Keep water out of a gear housing where a turning neck leaves it.

The neck is a painted aluminium cylinder, 118 mm in diameter. It comes up through a 126 mm hole in the housing's flat nylon top. Take that top face as zero: the neck starts at -12, and a raised bead runs round it from +17. A cable gland on the housing begins 69 mm from the axis.

The neck turns 90° each way at 8° per second, driven by 130 N m, of which the seal may use very little. It moves sometimes daily, sometimes not for weeks.

Water comes from above as rain, falling spray and hose jets, with some heat and sunlight. There is no pressure inside the housing. 120 a year.

The gap is 4 mm wide and moves slowly, without pressure, so a flat wiping ring does the work of a shaft seal. It can turn with the neck: a 118 mm bore fits the cylinder and is glued there, and its free part wipes the edge of the housing's hole.

The outside diameter is 132 mm. That covers the 126 mm hole by 3 mm all round and stays 3 mm inside the gland. Set 0.4 mm low, the ring is bent upward by the edge of the hole and keeps pressing there as it wears. Outside that edge the rim tilts up, to about 0.4 mm clear of the top. The hole's upper edge must therefore be rounded by 0.3 mm before the ring runs on it, or it will cut the rubber. I expect about 25 N of pressing force. Even with a friction of 1, that is 25 × 0.063 = 1.6 N m out of 130.

EPDM stands water, sunlight and warmth. At 2 mm the sheet is soft enough to bend by that little, yet bridges the gap. A plain ring of sheet needs no mould, so it is laser-cut.

The part in FreeCAD (millimetres):

```python
"""Slew seal. Turns with the neck. z = 0 is its underside, glued 0.4 below the housing's top; the edge of the housing's hole bends it up, so that it wipes with 25 N."""

import FreeCAD as App
import Part
from FreeCAD import Vector

SOCKET_D = 118
SLEW_SEAL = (132, 2)


def make_ring(outer, inner, start, end):
    height = end - start
    base = Vector(0, 0, start)
    return Part.makeCylinder(outer / 2, height, base).cut(Part.makeCylinder(inner / 2, height, base))


result = make_ring(SLEW_SEAL[0], SOCKET_D, 0, SLEW_SEAL[1])
Part.show(result)
```
